Inside the flooded tail of an underwater vehicle, a strut ties the upper cover to the lower shell. The cover comes off for service, so the strut must stay on the lower shell.

- At the strut's axis the shells' inner faces lie 268.5 mm above and below the middle plane.
- Both faces slope at 21.5 degrees and close toward the stern.
- One M6 stainless screw enters at each end, square to the sloping face and on the strut's axis there. It reaches 12 mm past the inner face.
- Flow at 4 knots may pull on the cover with about 350 N per strut.
- Permanently wet with seawater when in use.
- Four a year.

The pull is small: 350 N on a 25 mm bar is 0.7 MPa. What sets the diameter is the thread. It runs square to the sloping end, so it leans 21.5 degrees away from the bar's axis. The drill's tip is about 19.5 mm deep, and there the hole still has roughly 3.5 mm of metal beside it. In a 20 mm bar it would nearly break out.

I saw the post from round 6061-T6 bar, 537 mm long on its axis, with both ends cut to the slope so that the shells lie flat on them. The threads are 15 mm deep for screws that reach 12 mm. Each end has its own thread, so the upper screw comes out while the lower one holds the post. Plain 6061 stands the sea if it is rinsed after each dive, except round the stainless screws: seawater creeps into the threads, no rinse reaches it there, and the aluminium corrodes until the screw seizes. So both holes are packed with silicone grease, which does the ABS shells no harm, before the screws go in, and the upper one is packed afresh each time the cover has been off.

The model, in FreeCAD:

```python
"""Long tail post."""

import math

import FreeCAD as App
import Part
from FreeCAD import Vector

PITCH = {3: 0.5, 4: 0.7, 5: 0.8, 6: 1, 8: 1.25, 10: 1.5, 12: 1.75, 16: 1.5}
UP = Vector(0, 0, 1)


def tapped(at, along, m, length):
    """Threads of size m; blind ones are drilled three pitches deeper."""
    core, deep = (m - PITCH[m]) / 2, length + 3 * PITCH[m]
    thread = Part.makeCylinder(m / 2, length + 1, at - along, along)
    drill = Part.makeCylinder(core, deep, at, along)
    tip = Part.makeCone(core, 0, 0.6 * core, at + along * deep, along)
    return [thread, drill, tip]


BODY_R = 325
SKIN = 6
WEDGE_LEN = 755
WEDGE_EDGE_R = 25
WEDGE_STEP = 0.5
TAIL_POST_D, TAIL_POSTS = 25, ((215, 125), (170, 600))  # they carry the upper tail: x, and y from its front edge
TAIL_SPARE = (0.3, 0.15)  # a tail's wall forms so much thicker, inward and outward
TAIL_SKIN = SKIN + TAIL_SPARE[0]

WEDGE_SLOPE = math.degrees(math.atan2(BODY_R - WEDGE_STEP, WEDGE_LEN) - math.asin(WEDGE_EDGE_R / math.hypot(BODY_R - WEDGE_STEP, WEDGE_LEN)))


def wedge_height(s, inset=0):
    return BODY_R - WEDGE_STEP - s * math.tan(math.radians(WEDGE_SLOPE)) - inset / math.cos(math.radians(WEDGE_SLOPE))


WEDGE_NORMAL = App.Rotation(Vector(1, 0, 0), -WEDGE_SLOPE).multVec(UP)
TAIL_POST_ENDS = [wedge_height(y, TAIL_SKIN) for _, y in TAIL_POSTS]


def bevel_to_wedge(part, end):
    """Cuts both ends of the upright part to the slope of the tail."""
    for side in (-1, 1):
        normal = Vector(0, WEDGE_NORMAL.y, side * WEDGE_NORMAL.z)
        waste = Part.makeBox(2 * BODY_R, 2 * BODY_R, BODY_R, Vector(-BODY_R, -BODY_R, 0))
        waste.Placement = App.Placement(Vector(0, 0, side * end), App.Rotation(UP, normal))
        part = part.cut(waste)
    return part


def tail_post_holes(end):
    return [tool for side in (-1, 1) for tool in tapped(Vector(0, 0, side * end), Vector(0, -WEDGE_NORMAL.y, -side * WEDGE_NORMAL.z), 6, 15)]


end = TAIL_POST_ENDS[0]

post = Part.makeCylinder(TAIL_POST_D / 2, 2 * BODY_R, Vector(0, 0, -BODY_R))
post = bevel_to_wedge(post, end)
for tool in tail_post_holes(end):
    post = post.cut(tool)

result = post.removeSplitter()
Part.show(result)
```
